- Job: the outer body of a solar branch lead's junction. It seals four branch cables and a trunk cable and eases their bending.
- Datum: all cable axes lie in z = 0, the trunk's at x = 0; y points toward the trunk.
- Branch jackets: 5.5 mm, at x = ±5.15 and ±15.45, ending at y = 8.5. Trunk jacket: 6.1 mm, ending at y = 16.5. Both are cross-linked polyolefin.
- Inside it: a polypropylene core round the live splice, 39.6 mm wide and 5.2 mm thick from y = 6.5 to 17.2, then 19 mm wide and 4 mm thick to y = 25. Sheaths of 8.4 mm cover the jackets from y = 2.5 to 26. Six stand-offs reach z = ±5.7. At x = ±10.3, y = 12.5, moulding pins leave 2.8 mm holes in the core, down to the live bar from above and below, and 2 mm holes run through the bar; this body must fill them all.
- Load: 80 N on any cable.
- Outdoors, -40 to +85 °C, IP67, 1000 V; creepage from a jacket's end to the outside 14 mm or more.
- Must pass a 50 x 22 mm slot.
- 200,000 a year.

The body must seal on five jackets and give way with the cables, so it is a thermoplastic elastomer, injection moulded over the core. An olefin-based grade bonds to polypropylene; the jackets need roughening and priming first.

Its thickness is 11.4 mm, which the stand-offs set. That leaves 1.5 mm over the sheaths, but less at their ends, where the body's edges round off: 1.2 mm on the branches and 1.0 mm on the trunk. The plan follows the core: 44 mm wide to y = 19.5, then 24 mm to y = 28.

Collars carry the seal further along the cables. The branch collars end at y = -6, 14.5 mm from the jackets' ends, which meets the creepage along them. Past the stand-offs it is shorter, so the plastics must bond there. The trunk's ends at y = 40. They taper, from 9.1 to 8.6 mm and from 10.2 to 9.2 mm, so that stiffness falls toward the free cable.

The mould parts at z = 0, through every cable axis, and the sides have 1° of draft from there.

The part in FreeCAD (millimetres):

```python
"""Junction body."""

import math

import FreeCAD as App
import Part
from FreeCAD import Vector

DRAFT = 1
BRANCH_PITCH, BRANCH_D, TRUNK_D = 10.3, 5.5, 6.1
BRANCH_X = [(k - 1.5) * BRANCH_PITCH for k in range(4)]
JUNCTION_T, JUNCTION_CORNER, JUNCTION_EDGE = 11.4, 4, 3.7
JUNCTION_STEPS = [(22, 19.5), (12, 28)]  # half width, and the y that it reaches
BRANCH_COLLAR, TRUNK_COLLAR = (9.4, 8.6, 6), (10.6, 9.2, 40)  # root, tip, reach
INNER_W, INNER_T, INNER_Y = 39.6, 5.2, (6.5, 17.2)
STEM_W, STEM_T, STEM_Y = 19, 4, 25  # the inner moulding round the trunk
BOSS_D, BOSS_Y = 8.4, (2.5, 26)  # it sheathes each jacket as far as this
PIP_D, PIPS = 1, [(BRANCH_X[0], 5.5), (BRANCH_X[3], 5.5), (0, 22)]  # stand-offs that centre it in the second mould
BAR_L, BAR_Y, BAR_Z = 35, (9.5, 15.5), (-1.2, -0.2)  # the splice bar
BAR_HOLE_D, BAR_HOLES = 2, [(side * BRANCH_PITCH, sum(BAR_Y) / 2) for side in (1, -1)]  # for the first mould's pins
JACKET_Y = (BAR_Y[0] - 1, BAR_Y[1] + 1)  # where the jackets end, 14.5 or more inside the collars' tips
WELD_H, BRANCH_WELD_W, TRUNK_WELD_W = 1.4, 2.9, 4.3  # 4 and 6 mm2 of strands, resistance-welded flat onto the bar


def turned(*points):
    """A solid of revolution about Z through (radius, z) points."""
    outline = [Vector(r, 0, z) for r, z in points]
    face = Part.Face(Part.makePolygon(outline + outline[:1]))
    return face.revolve(Vector(0, 0, 0), Vector(0, 0, 1), 360)


def along(shape, x, y, out):
    """The shape moved to (x, y), its Z turned toward the trunk (out = 1) or the branches (out = -1)."""
    place = App.Placement(Vector(x, y, 0), App.Rotation(Vector(1, 0, 0), -90 * out))
    return shape.transformed(place.toMatrix())


def rectangle(width, y1, y2):
    return [(-width / 2, y1), (width / 2, y1), (width / 2, y2), (-width / 2, y2)]


def rounded(points, radius, z=0, inset=0):
    """A wire round a counterclockwise, square-cornered outline, with its corners rounded and then all of it inset."""
    corners = [Vector(x, y, z) for x, y in points]
    arcs = []
    for before, corner, after in zip(corners[-1:] + corners[:-1], corners, corners[1:] + corners[:1]):
        u = (corner - before).normalize()
        v = (after - corner).normalize()
        centre = corner + (v - u) * radius
        r = radius - inset * u.cross(v).z  # inner corners grow
        arcs.append((centre - v * r, centre + (u - v).normalize() * r, centre + u * r))
    edges = []
    for last, arc in zip(arcs[-1:] + arcs[:-1], arcs):
        edges.append(Part.LineSegment(last[2], arc[0]).toShape())
        edges.append(Part.Arc(*arc).toShape())
    return Part.Wire(edges)


def drafted(points, radius, height):
    """A rounded outline raised from the XY plane, its sides drafted inward."""
    inset = height * math.tan(math.radians(DRAFT))
    return Part.makeLoft([rounded(points, radius), rounded(points, radius, height, inset)], True, True)


def fillet_top(shape, height, radius):
    return shape.makeFillet(radius, [e for e in shape.Edges if e.CenterOfMass.z > height - 1e-4])


def mirrored(shape):
    return shape.mirror(Vector(0, 0, 0), Vector(0, 0, 1))


def make_bar():
    thickness = BAR_Z[1] - BAR_Z[0]
    outline = rounded(rectangle(BAR_L, *BAR_Y), 0.5, BAR_Z[0])
    bar = Part.Face(outline).extrude(Vector(0, 0, thickness))
    return bar.cut([Part.makeCylinder(BAR_HOLE_D / 2, thickness, Vector(x, y, BAR_Z[0])) for x, y in BAR_HOLES])


def splice(reach=50):
    """The bar with its five cables, which run straight out of the junction."""
    weld_l = BAR_Y[1] - JACKET_Y[0] - 0.5
    cables = []
    for xs, y, out, d, wide in ((BRANCH_X, JACKET_Y[0], -1, BRANCH_D, BRANCH_WELD_W), ([0], JACKET_Y[1], 1, TRUNK_D, TRUNK_WELD_W)):
        for x in xs:
            cables.append(along(Part.makeCylinder(d / 2, reach), x, y, out))
            cables.append(Part.makeBox(wide, weld_l, WELD_H, Vector(x - wide / 2, min(y, y - out * weld_l), BAR_Z[1])))
    return make_bar().multiFuse(cables).removeSplitter()


def inner_body():
    slab = drafted(rectangle(INNER_W, *INNER_Y), 2.2, INNER_T / 2)
    slab = fillet_top(slab, INNER_T / 2, 1)
    upper = [slab, drafted(rectangle(STEM_W, BAR_Y[0], STEM_Y), 2, STEM_T / 2)]
    for x, y in PIPS:
        upper.append(Part.makeCone(PIP_D, PIP_D / 2, (JUNCTION_T - TRUNK_D) / 2, Vector(x, y, TRUNK_D / 2)))
    lower = [mirrored(s) for s in upper]
    branch_boss = Part.makeCylinder(BOSS_D / 2, JACKET_Y[0] + 1.5 - BOSS_Y[0])
    trunk_boss = Part.makeCylinder(BOSS_D / 2, BOSS_Y[1] - (JACKET_Y[1] - 1.5))
    bosses = [along(branch_boss, x, BOSS_Y[0], 1) for x in BRANCH_X] + [along(trunk_boss, 0, BOSS_Y[1], -1)]
    body = slab.multiFuse(upper[1:] + lower + bosses).removeSplitter()

    pins = []
    pin_r = BAR_HOLE_D / 2 + 0.4
    pin_end_r = pin_r + INNER_T * math.tan(math.radians(DRAFT))
    for x, y in BAR_HOLES:
        for z, way in zip(BAR_Z, (-1, 1)):  # the mould's pins pinch the bar; the outer body fills their holes
            pins.append(Part.makeCone(pin_r, pin_end_r, INNER_T, Vector(x, y, z), Vector(0, 0, way)))
        pins.append(Part.makeCylinder(BAR_HOLE_D / 2, INNER_T, Vector(x, y, -INNER_T / 2)))
    return body.cut(pins).removeSplitter()


def junction_body():
    (w1, y1), (w2, y2) = JUNCTION_STEPS
    plan = [(-w1, 0), (w1, 0), (w1, y1), (w2, y1), (w2, y2), (-w2, y2), (-w2, y1), (-w1, y1)]
    half = drafted(plan, JUNCTION_CORNER, JUNCTION_T / 2)
    half = fillet_top(half, JUNCTION_T / 2, JUNCTION_EDGE)
    body = half.fuse(mirrored(half)).removeSplitter()
    collars = []
    for x, y, out, (root, tip, reach) in [(x, JUNCTION_EDGE, -1, BRANCH_COLLAR) for x in BRANCH_X] + [(0, y2 - JUNCTION_CORNER, 1, TRUNK_COLLAR)]:
        length = reach - out * y
        collar = turned((0, 0), (root / 2, 0), (tip / 2, length - 0.8), (tip / 2 - 0.6, length), (0, length))
        collars.append(along(collar, x, y, out))
    return body.multiFuse(collars).removeSplitter()


result = junction_body().cut([inner_body(), splice()]).removeSplitter()
Part.show(result)
```
